- Stops a 123 kg battery drawer before it can roll right out by accident. It must set itself, need no spring, and be released with one finger.
- Datum: pivot pin on the drawer's side; x points outward, y up.
- Pins: 9.9 mm diameter at (0, 0) and (60, 0), with 6.4 mm between collar and clip.
- A fixed block, 25 mm long, has its top at y -19 and its bottom at -25. With the drawer 240 mm out, its inner face must be stopped against at x 110.
- In that position the carrier's side is at x 160; the finger works outside it.
- When the drawer goes in, the part must pass the block by itself.
- Pull on the stop: up to 1 kN.
- Indoors, uncoated sliding faces not required; 60 a year.

A lever that hangs outward from its pivot falls by its own weight, so no spring can fail. It is laser cut from 6 mm S235, which runs freely in the 6.4 mm between collar and clip, and zinc plated.

A tooth at x 110 reaches down to y -24 and overlaps the block by 5 mm. Its inner side rises at 15°, so the block lifts it as the drawer goes in. Its outer side is square. The block pushes there below the pivot's height, which turns the tooth down, not up: a harder pull locks it more firmly.

The second pin runs in a short upright slot that limits the lift to about 5°. At the tooth that is over 9 mm, enough to clear the block.

The arm runs on to x 220, so with the drawer stopped its tip stands 60 mm outside the carrier for a finger. It tapers to 10 mm there. At 1 kN the second pin takes 0.36 kN from the tooth's turning, and the pivot hole sees 18 MPa.

The model, in FreeCAD:

```python
"""Safety catch. Falls behind its block by its own weight. Once a trolley stands under the drawer to take it, a finger lifts the catch's tip"""

import math
import FreeCAD as App
import Part
from FreeCAD import Vector

CATCH_STROKE, CATCH_LIFT = 240, 5  # the catch stops the drawer while its weight is still over the carrier's rollers
CATCH_BLOCK_AT = (-50, 90)
CATCH_PIVOT = (-400, 115)
CATCH_GUIDE = 60
CATCH_PIN = 10
CATCH_T, CATCH_EDGES, CATCH_TOOTH, CATCH_RAMP, CATCH_TIP = 6, (-16, 10), 8, 15, 220  # from the pivot


def tan(angle):
    return math.tan(math.radians(angle))


def plate(outline, thickness, holes=()):
    """A flat piece from a sketch; holes are (diameter, places)."""
    part = Part.Face(outline).extrude(Vector(0, 0, thickness))
    for diameter, places in holes:
        for x, y in places:
            part = part.cut(Part.makeCylinder(diameter / 2, thickness, Vector(x, y, 0)))
    return part


(low, high), tooth = CATCH_EDGES, CATCH_BLOCK_AT[0] - CATCH_STROKE - CATCH_PIVOT[0]
heel, point = tooth - 4, low - CATCH_TOOTH
corners = [(low, low), (heel - CATCH_TOOTH / tan(CATCH_RAMP), low), (heel, point), (tooth, point), (tooth, low), (CATCH_TIP, low), (CATCH_TIP, low + 10),
           (CATCH_GUIDE + 10, high), (low, high)]
outline = Part.makePolygon([Vector(x, y, 0) for x, y in corners + corners[:1]])
catch = plate(outline, CATCH_T, [(CATCH_PIN + 0.2, [(0, 0)])])

# the upright edges at both ends
ends = [e for e in catch.Edges
        if abs(e.CenterOfMass.z - CATCH_T / 2) < 1e-4
        and min(abs(e.CenterOfMass.x - low), abs(e.CenterOfMass.x - CATCH_TIP)) < 1e-4]
catch = catch.makeFillet(4, ends)

# the second pin stops it at both ends of its lift
h = (CATCH_GUIDE * tan(CATCH_LIFT) - 0.5) / 2
r = (CATCH_PIN + 0.5) / 2
left, right = CATCH_GUIDE - r, CATCH_GUIDE + r
slot = Part.Wire([
    Part.LineSegment(Vector(right, -h, 0), Vector(right, h, 0)).toShape(),
    Part.Arc(Vector(right, h, 0), Vector(CATCH_GUIDE, h + r, 0), Vector(left, h, 0)).toShape(),
    Part.LineSegment(Vector(left, h, 0), Vector(left, -h, 0)).toShape(),
    Part.Arc(Vector(left, -h, 0), Vector(CATCH_GUIDE, -h - r, 0), Vector(right, -h, 0)).toShape(),
])
slot.rotate(Vector(0, 0, 0), Vector(0, 0, 1), -CATCH_LIFT / 2)

result = catch.cut(plate(slot, CATCH_T))
Part.show(result)
```
